- Lines the space behind a laser scanner's slot in a robot's end wall, so that no finger or dirt gets into the robot and no cable into the beam. Two pieces make the lining, left and right.
- Datum: the scanner's axis at beam height.
- Wall: inner face 54 mm ahead, bowed to a radius of 998 mm. It runs into corners of 68 mm radius, centred 280 mm to each side and 57 mm behind the axis.
- Slot: 20 mm high, ending 326 mm to each side.
- Scanner: up to 88 mm in diameter at this height, fixed to the frame. The wall slides over it from outside.
- The beam needs 180 degrees clear.
- 120 pieces a year; no load beyond a poking finger.

A shallow niche that follows a bow and a tight corner would need a mould, which 120 a year don't pay for. Printed in PA12 it needs no tool.

Floor, roof and back are 2.5 mm thick round a 20 mm gap, the slot's own height. The back's front face lies 5.5 mm behind the scanner's axis, so the full 180 degrees stay open. Lips 3 mm high above and below follow the wall's inner face and give the glue its area.

The cut-out for the scanner has a 47 mm radius, at least 3 mm clear. It runs out through the back, so wall and hood can slide over the fixed scanner together. The gap that stays round the scanner, about 4 mm wide above the beam and up to 8 mm below it, stops a finger but not fine dirt. So strips of soft closed-cell foam 3 mm thick close it, glued round the cut-out to the faces of floor, roof and back that are turned away from the beam. Thicker ones wouldn't pass over the scanner's foot, 3.5 mm under the floor. They overhang the cut-out by 1.5 mm more than the gap, so they touch the scanner all round even if the wall sits 1 mm off, and give way when the hood slides over it. Those on the back run 3 mm past floor and roof, over the ends of the others. They start 8 mm behind the scanner's axis and overhang 7.9 mm at beam height, so even folded forward they leave the 180 degrees open. The piece is the same above and below the beam, so turned over it serves the other side. The halves meet with a 1 mm gap, 7 mm long from wall to cut-out, which is filled with thick epoxy to keep dirt out. The foam follows once both halves are in the wall, because it reaches further in below the beam than above. The model shows the bare print.

The model, in CadQuery:

```python
"""Scanner hood. One half of the niche behind the scanner's slot: it keeps fingers and dirt out, and cables out of the beam.

Foam strips glued round the cut-out close the gap to the scanner, and epoxy closes the seam between the halves. Neither is drawn.

The origin is the robot's middle at beam height. The wall lies towards -y, and the scanner's axis stands at y = -344."""

from math import asin, atan2, cos, hypot, pi, sin
import cadquery as cq

HALF_W = 350
HALF_L = 400
BOW_R, CORNER_R = 1000, 70
BLEND = 4  # the rolls need a flat between bow and corner
SKIN_T, SEAM = 2, 1
SCAN_SLOT_H = 20
HOOD_Y = 336
HOOD_T = 2.5
HOOD_LIP = 3
HOOD_EYE_D = 94
SCANNER_Y = 344
BOW = asin((HALF_W - CORNER_R) / hypot(BOW_R - CORNER_R, BLEND)) - atan2(BLEND, BOW_R - CORNER_R)
SIDE_HALF = HALF_L - BOW_R + (BOW_R - CORNER_R) * cos(BOW) - BLEND * sin(BOW)
S_BOW = BOW_R * BOW
S_BLEND = S_BOW + BLEND
S_CORNER = S_BLEND + CORNER_R * (pi / 2 - BOW)
S_MIDDLE = S_CORNER + SIDE_HALF


def skin(s, inset=0):
    """Point of the end wall's plan at station s, which counts along the outer skin from the wall's middle; inset from that skin."""
    if s <= S_BLEND:
        turn, flat = min(s, S_BOW) / BOW_R, max(s - S_BOW, 0)
        x = (BOW_R - inset) * sin(turn) + flat * cos(turn)
        y = BOW_R - HALF_L - (BOW_R - inset) * cos(turn) + flat * sin(turn)
    else:
        turn = BOW + (min(s, S_CORNER) - S_BLEND) / CORNER_R
        x = HALF_W - CORNER_R + (CORNER_R - inset) * sin(turn)
        y = -SIDE_HALF - (CORNER_R - inset) * cos(turn) + max(s - S_CORNER, 0)
    return x, y


def half_plan(inset, z=0):
    """The plan between the wall's middle and the side's middle, at height z."""
    return (
        cq.Workplane("XY", origin=(0, 0, z))
        .lineTo(*skin(0, inset))
        .threePointArc(skin(S_BOW / 2, inset), skin(S_BOW, inset))
        .lineTo(*skin(S_BLEND, inset))
        .threePointArc(skin((S_BLEND + S_CORNER) / 2, inset), skin(S_CORNER, inset))
        .lineTo(*skin(S_MIDDLE, inset))
        .close()
    )


half, eye_r = SCAN_SLOT_H / 2, HOOD_EYE_D / 2
behind = (True, False, True)

recess = half_plan(SKIN_T + HOOD_T, half + HOOD_T).extrude(HOOD_LIP)
room = cq.Workplane("XY", origin=(0, -HOOD_Y, 0)).box(2 * HALF_W, HALF_L, 2 * SCAN_SLOT_H, centered=behind)
niche = cq.Workplane("XY", origin=(0, -HOOD_Y - HOOD_T - HALF_L, 0)).box(
    2 * HALF_W, HALF_L, SCAN_SLOT_H, centered=behind
)
eye = (
    cq.Workplane("XY", origin=(0, -SCANNER_Y, 0))
    .moveTo(-eye_r, 0)
    .threePointArc((0, -eye_r), (eye_r, 0))
    .lineTo(eye_r, HOOD_EYE_D)
    .lineTo(-eye_r, HOOD_EYE_D)
    .close()
    .extrude(SCAN_SLOT_H, both=True)
)
seam = cq.Workplane("XY").box(SEAM, 3 * HALF_L, 2 * SCAN_SLOT_H)

result = (
    half_plan(SKIN_T)
    .extrude(half + HOOD_T + HOOD_LIP, both=True)
    .cut(recess)
    .cut(recess.mirror("XY"))
    .cut(room)
    .cut(niche)
    .cut(eye)
    .cut(seam)
)
```
